A small toy robot needs a neck that joins its torso to two struts, which carry the head. All three neighbours end in the same sprung fork, made to grip an 8 mm ball.

Measured from the neck's centre, the three grip centres lie in one plane, 10.4 mm out and 120° apart. One belongs to the torso, two to the struts.

Each fork has a 6.6 mm gap and is 10.2 mm wide outside. Its prongs reach 4 mm past the grip centre and up to 4 mm to either side of it across their width.

- The neck turns in the torso's fork, and the struts nod on the other two through at least 50°.
- Pulling a joint apart by hand loads the neck with up to 20 N.
- Grip surfaces must be smooth and round.
- It is used indoors at 0 to 40 °C, and 25 are needed a year.

Three forks that grip 8 mm balls call for three balls on a common body. I print the neck in PETG, lying flat, so that the layers run along the stems. Body and balls are cut off in one plane, 3.6 mm below the centres. That gives each ball a flat of about 3.5 mm on the bed, and a brim ties the balls down until the stems join them.

The stems are 4.2 mm thick. In a 6.6 mm gap that leaves 1.2 mm each side for leaning. A 20 N pull along a stem gives 20 / 13.9 = 1.4 MPa, which is little. A fork can also stand at an angle to its stem and pull across it. The lever from ball centre to body is then 5.9 mm, and the stem bends with 20 × 5.9 / 7.27 = 16 MPa, about a third of what PETG bears along its layers. A 1 mm blend softens the corner between ball and stem.

The body is a 10 mm sphere. Its surface starts 5.4 mm from each ball's centre, so it clears the prong tips at 4 mm. Less than 2.5 mm of stem spans free between body and ball, short enough to print without support. A 3.6 mm hole runs through the centre.

The model, in FreeCAD:

```python
"""Neck."""

import FreeCAD as App
import Part
from FreeCAD import Vector

BALL_D = 8
BALL_R = BALL_D / 2
BED = 3.6  # the flat side lies this far below the centres of the balls
STEM_D, STEM_BLEND = 4.2, 1
CENTRE_HOLE_D = 3.6
NECK_BALLS, NECK_REACH = 3, 10.4
NECK_D, NECK_RIM_R = 10, 0.5


def ball(length):
    """A ball at the origin, with its stem along +x."""
    # turned about the diagonal, which keeps the seam of the stem off the seam of the ball
    stem = Part.makeCylinder(STEM_D / 2, length).rotated(Vector(0, 0, 0), Vector(1, 1, 1), 120)
    shape = Part.makeSphere(BALL_R).fuse(stem)
    joint = [e for e in shape.Edges if BALL_R / 2 < e.CenterOfMass.x < BALL_R]
    return shape.makeFillet(STEM_BLEND, joint)


arm = ball(NECK_REACH - CENTRE_HOLE_D).translated(Vector(-NECK_REACH, 0, 0))
arms = [
    arm.rotated(Vector(0, 0, 0), Vector(0, 0, 1), i * 360 / NECK_BALLS)
    for i in range(NECK_BALLS)
]
neck = Part.makeSphere(NECK_D / 2).multiFuse(arms)

neck = neck.cut(Part.makeCylinder(CENTRE_HOLE_D / 2, 2 * NECK_D, Vector(0, 0, -NECK_D)))
rim = max(neck.Edges, key=lambda e: e.CenterOfMass.z)
neck = neck.makeFillet(NECK_RIM_R, [rim])

below_bed = Part.makeBox(
    4 * NECK_REACH,
    4 * NECK_REACH,
    NECK_D,
    Vector(-2 * NECK_REACH, -2 * NECK_REACH, -BED - NECK_D),
)

result = neck.cut(below_bed)
Part.show(result)
```
